- Fixed inner track of a roller slide. Datum: body front end x = 0, centreline y = 0, seat floor z = 0.
- The seat is 25 mm wide, with M4 threads at x = 7, 30.5 and 46. Bolt heads of 8.5 mm must pass through at x = 19 and 59.
- Two rows of crossed 3 mm rollers run along lines at y = ±13.1, z = 4.7, between x = 1.4 and 57. They are fed in from the rear.
- A stop block with a 10 x 14.7 mm foot is held by the middle screw. Blows of 1,180 N push it forward.
- A moving stop plate comes over the rear as far as x = 40. Its middle, 12.6 mm wide, hangs down to z = 3.5; over the guide, the rest stays above z = 8.45. A bolt through the plate carries a 10 mm round head and bumper, centred on z = 10.3 and so down to z = 5.3, which strike the stop block's rear face at x = 35.5.
- A thin keeper plate closes the front end, on M2.5 screws at y = ±7, z = 4.7.
- 2,000 a year.

Rollers make line contact, so the tracks must be hard while the screw threads stay soft. I mill the guide from O1 flat bar, induction harden only the two 90 degree grooves, then grind base, flanks and grooves. Each groove has a 0.8 mm wide relief at its root for the wheel.

The guide is 8 mm high, under the stop plate. A trough 15 mm wide and 5.2 mm deep lets the plate's middle through with 0.7 mm below it. It leaves a 2.8 mm floor, in which the rear countersunk screw sits flush, and 3.2 mm of steel beside each groove relief.

The trough ends against the stop block's front face, so blows press on the guide and do not shear the block's screw: 1,180 N over about 9.7 x 4.4 mm is 28 MPa. Two 10 mm holes pass the bolt heads; the front one leaves only 1.5 mm behind that face, a weak spot. The grooves flare at the rear, where the rollers enter.

The model, in CadQuery:

```python
"""Centre guide."""

from math import radians, sqrt, tan
import cadquery as cq

EDGE = 0.3
LEAD_IN = 30  # degrees, between axis and flank of the cones that flare the grooves
PITCH = {2: 0.4, 2.5: 0.45, 3: 0.5, 4: 0.7, 5: 0.8, 6: 1, 8: 1}  # M8 is fine pitch
CLEAR = {2.5: 2.7, 3: 3.4, 4: 4.5, 5: 5.5}
SUNK_D = {3: 6.72, 4: 8.96}  # ISO 10642 heads
BODY_H = 22
MOUNT_X = (19, 59)
GUIDE_SEAT_H = 0.5
ROLLER_D = 3
ROLLER_Z = 26.2
GUIDE_L, GUIDE_W, GUIDE_H = 66, 25, 8
GUIDE_NOSE = 1  # it reaches so far ahead of the body, from whose front end its places count
GUIDE_Z = BODY_H - GUIDE_SEAT_H
GUIDE_PLAY = 0.04  # in its seat
GUIDE_SCREW_X = (7, 30.5, 46)  # front, through the stop block, rear
GUIDE_HOLE_D = 10
TROUGH_W, TROUGH_H, TROUGH_R, TROUGH_ROOT = 15, 5.2, 2.5, 0.762  # the way of the stop plate's middle and its bolt
RACE_GAP = 1.2  # between the guide and the moving track beside it
ROLLER_Y = (GUIDE_W + RACE_GAP) / 2
VEE = ROLLER_D / sqrt(2)  # from the roller line to the root of a groove
VEE_RELIEF_W, VEE_RELIEF = 0.8, 2.4  # grinding relief
RACE_MOUTH_D = 4  # lead-in at the rear end, where the rollers are fed in
KEEPER_THREAD_H = 3.9  # in the front end, for the keeper plate's screws
GUIDE_STOP_Y = 7
BLOCK_L = 10
SIDES = (-1, 1)  # near, far


def drill_point(d):
    return d / 2 / tan(radians(59))


def lead_in(wide, narrow):
    """The length of a lead-in cone between two diameters."""
    return (wide - narrow) / 2 / tan(radians(LEAD_IN))


def tap_drill(d):
    return round(d - PITCH[d], 2)


def drilled_for(d, depth):
    """How deep the tap drill goes at full diameter."""
    return depth + 2 * PITCH[d]


def thread_mouth(d):
    return 0.3 if d >= 5 else 0.1


def tapped_hole(d, depth, origin):
    """The tool for a tapped hole that runs from origin toward +x."""
    mouth, drill, drilled = thread_mouth(d), tap_drill(d), drilled_for(d, depth)
    return (
        cq.Workplane("XY", origin=origin)
        .polyline([
            (0, 0),
            (0, d / 2 + mouth),
            (mouth, d / 2),
            (depth, d / 2),
            (depth, drill / 2),
            (drilled, drill / 2),
            (drilled + drill_point(drill), 0),
        ])
        .close()
        .revolve(360, (0, 0), (1, 0))
    )


def raceway(line_y, line_z, way):
    """The 90 degree groove and its relief, cut from a roller line toward +y or -y."""
    root = VEE - VEE_RELIEF_W / 2
    half = [(0, VEE), (root, VEE_RELIEF_W / 2), (VEE_RELIEF, VEE_RELIEF_W / 2)]
    return (
        cq.Workplane("YZ")
        .polyline([(line_y + way * u, line_z + v) for u, v in half] + [(line_y + way * u, line_z - v) for u, v in half[::-1]])
        .close()
        .extrude(GUIDE_L, both=True)
    )


floor, line = GUIDE_H - TROUGH_H, ROLLER_Z - GUIDE_Z
front, middle, rear = GUIDE_SCREW_X
start = middle - BLOCK_L / 2

guide = cq.Workplane("XY", origin=(-GUIDE_NOSE, 0, 0)).box(
    GUIDE_NOSE + GUIDE_L, GUIDE_W - GUIDE_PLAY, GUIDE_H, centered=(False, True, False)
)
for s in SIDES:
    guide = guide.cut(raceway(s * ROLLER_Y, line, -s))

trough = (
    cq.Workplane("XY", origin=(start, 0, floor))
    .box(GUIDE_L - start, TROUGH_W, TROUGH_H, centered=(False, True, False))
    .edges("|Z and <X")
    .fillet(TROUGH_R)
    .faces("<Z")
    .edges("not >X")
    .fillet(TROUGH_ROOT)
)
guide = guide.cut(trough)

guide = (
    guide.copyWorkplane(cq.Workplane("XY", origin=(0, 0, GUIDE_H)))
    .pushPoints([(front, 0)])
    .cskHole(CLEAR[4], SUNK_D[4], 90)
    .copyWorkplane(cq.Workplane("XY", origin=(0, 0, floor)))
    .pushPoints([(middle, 0)])
    .cskHole(CLEAR[4], CLEAR[4] + 2 * EDGE, 90)
    .copyWorkplane(cq.Workplane("XY", origin=(0, 0, floor)))
    .pushPoints([(rear, 0)])
    .cskHole(CLEAR[4], SUNK_D[4], 90)
)
for x, top in zip(MOUNT_X, (GUIDE_H, floor)):
    guide = (
        guide.copyWorkplane(cq.Workplane("XY", origin=(0, 0, top)))
        .pushPoints([(x, 0)])
        .cskHole(GUIDE_HOLE_D, GUIDE_HOLE_D + 2 * EDGE, 90)
    )

for s in SIDES:
    guide = guide.cut(tapped_hole(2.5, KEEPER_THREAD_H, (-GUIDE_NOSE, s * GUIDE_STOP_Y, line)))
    race_mouth = cq.Solid.makeCone(
        RACE_MOUTH_D / 2,
        0,
        lead_in(RACE_MOUTH_D, 0),
        cq.Vector(GUIDE_L, s * ROLLER_Y, line),
        cq.Vector(-1, 0, 0),
    )
    guide = guide.cut(cq.Workplane(obj=race_mouth))

result = guide
```
